Under a mower deck's cover, a gas spring helps the driver to raise the cutting height. Its fixed end needs an anchor on the floor of the cover's base. Positions in mm: right of the centre plane, ahead of the front axle, above the ground.
- Spring eye: 9.6 wide, centred 105 right, 700 ahead and 310 high. The spring lies forward of it and pushes rearward with 650 N, swinging by 2 degrees each way.
- Eye's pin: a shoulder screw of 12, with a thread M10 that is 10 long.
- Floor: steel sheet, top face 250 high, starting 616 ahead. It has an opening up to 84 right and a side wall that leans in to 129.
- Height available: up to 360.
- Quantity: 1,000 a year.

The screw's thread goes straight into the lug, so the plate is 10 mm thick and uses the thread's full length. It stands from 110 to 120 mm right, just beside the eye and clear of the wall.

The spring pushes the top rearward with 650 N at 60 mm above the floor, which is 39 N m. The lug therefore leans on a long foot: 93 mm in all, with 78 mm behind the eye and 15 mm ahead. The rear edge slopes up to the eye like a strut. The pull at the front of the foot is then only about 39 / 0.093 = 420 N, which matters more for the thin floor than for the lug, whose own stress is a few MPa.

Mild steel S235 is enough and welds well to the floor. The outline is laser cut, and the hole is drilled and tapped.

The part in OpenSCAD (millimetres):

```openscad
// Spring lug, drawn lying flat.
//
// x points ahead from the front axle and y up from the ground; z points right from the face beside the eye, which stands 110 right of the centre plane.

$fn = 96;
eps = 0.01;

CRANK_T = 10;
CRANK_Z = 262;
CRANK_UP = 48;
GAS_Y = 700;
BASE_Z = 250;

z = CRANK_Z + CRANK_UP;
top = z + 14;
corner_r = 13;
slope = atan2(top - BASE_Z, 78 - 14);  // of the long edge, from the base

module outline() {
    hull() {
        polygon([[GAS_Y - 78, BASE_Z], [GAS_Y + 15, BASE_Z], [GAS_Y, z]]);
        for (x = [GAS_Y + 15 - corner_r, GAS_Y - 14 + corner_r * tan(slope / 2)])
            translate([x, top - corner_r])
                circle(r = corner_r);
    }
}

difference() {
    linear_extrude(height = CRANK_T)
        outline();
    translate([GAS_Y, z, -eps])
        cylinder(d = 10, h = CRANK_T + 2 * eps);
}
```
